Two legs help to hold up a 5 m steel beam on which grippers run back and forth; that makes 200 legs a year.

Measured from the floor, the beam's underside is at 850 mm. The beam is 150 mm wide, and its rounded edges leave the middle 118 mm of the underside flat. Below, the leg stands on a steel foot plate, 90 × 90 mm, whose top is at 138 mm. A levelling foot is screwed into that plate. Leg, beam and plate share one centre line.

A leg carries up to 3 kN downward. In an emergency stop a gripper can push the beam lengthways with 2.7 kN; assume that one leg takes it all, with its foot acting as a hinge on the floor. The leg is never removed from the beam.

The sideways stop load governs here, not the weight. A square hollow section resists it equally both ways and needs only two saw cuts, so I take 100 × 100 × 5 mm tube in S235, 712 mm long, and weld it at both ends.

At the beam, 2700 N × 850 mm = 2.3 kN m. The tube's section modulus is 54,200 mm³, so it sees 42 MPa. The 3 kN of weight adds less than 2 MPa.

The tube is 18 mm narrower than the flat of the beam's underside, which leaves 9 mm on each side for the upper weld, enough for a 5 mm fillet. At the bottom its 5 mm wall stands just outside the 90 mm foot plate. Wall and plate edge form a corner all round, and the weld fills it. The leg has no holes.

The model, in FreeCAD:

```python
"""Beam leg."""

import FreeCAD as App
import Part
from FreeCAD import Vector


def about(middle, size):
    return middle - size / 2, middle + size / 2


def mid(span):
    return (span[0] + span[1]) / 2


def inset(span, by):
    return span[0] + by, span[1] - by


def both(value):
    return -value, value


BEAM_Y = (200, 350)
BEAM_Z = (850, 1000)
ARM_WALL = 5
FOOT_PLATE_Z = (118, 138)


def prism(xs, ys, radius, span):
    """An upright bar with rounded corners."""
    box = Part.makeBox(xs[1] - xs[0], ys[1] - ys[0], span[1] - span[0], Vector(xs[0], ys[0], span[0]))
    upright = [e for e in box.Edges if e.BoundBox.ZLength > 1]
    return box.makeFillet(radius, upright)


def tube(xs, ys, wall, span):
    """A length of hollow section, EN 10219: its outer corners have twice the wall as radius."""
    outer = prism(xs, ys, 2 * wall, span)
    inner = prism(inset(xs, wall), inset(ys, wall), wall, span)
    return outer.cut(inner)


def make_beam_leg():
    return tube(both(50), about(mid(BEAM_Y), 100), ARM_WALL, (FOOT_PLATE_Z[1], BEAM_Z[0]))


result = make_beam_leg()
Part.show(result)
```
